- Purpose: gives a motor's rotor metal that can be drilled away for balancing, one piece at each end of the magnets
- Shaft: steel, seat 40.09 mm (±0.008) and 8 mm long, ending at the face of a 65.9 mm core, which is the stop
- Magnets on the core reach 73.2 mm across, and their flux must not be short-circuited at the ends
- The rotor is later pushed through a 76 mm stator bore
- 3,500 rpm; rotor up to 155 °C; no key or screw on the shaft
- The magnets are not yet on when it is fitted, so it may be heated to 200 °C
- 6,000 a year

Steel would carry the magnets' flux round their ends, so the disc must be non-magnetic. Brass C360 is also dense, so a small drilling removes a useful mass, and it turns quickly.

The disc shrinks on. With a 40 H7 bore on the 40.09 mm seat it is 0.057 to 0.098 mm tight. At 200 °C the bore grows by about 0.15 mm, so the disc drops on freely. At 155 °C brass has outgrown the steel by about 0.05 mm, and even the loosest pair still holds.

The outside is 72 mm: below the magnets' 73.2, so the disc passes the 76 mm stator bore with 2 mm a side to spare, yet large enough to put the drilled metal far out. At 6 mm thick it leaves 2 mm of the seat free. All four edges have 0.5 mm chamfers, which lead it onto the shaft and make it the same either way round.

The part in FreeCAD (millimetres):

```python
"""Balancing disc."""

import FreeCAD as App
import Part
from FreeCAD import Vector

LEAD_IN = 0.5
BALANCER_D, BALANCER_T, BALANCER_BORE = 72, 6, 40


def outline(corners):
    """A closed section through corners (radius, z), to be revolved."""
    points = [Vector(r, 0, z) for r, z in corners]
    return Part.Face(Part.makePolygon(points + points[:1]))


def ring(bore, outside, length, chamfers):
    """Section of a plain ring from z = 0, with its four edges broken."""
    a, b, c = bore / 2, outside / 2, chamfers
    return outline([(a + c, 0), (b - c, 0), (b, c), (b, length - c), (b - c, length), (a + c, length), (a, length - c), (a, c)])


disc = ring(BALANCER_BORE, BALANCER_D, BALANCER_T, LEAD_IN).revolve(Vector(0, 0, 0), Vector(0, 0, 1), 360)

result = disc
Part.show(result)
```
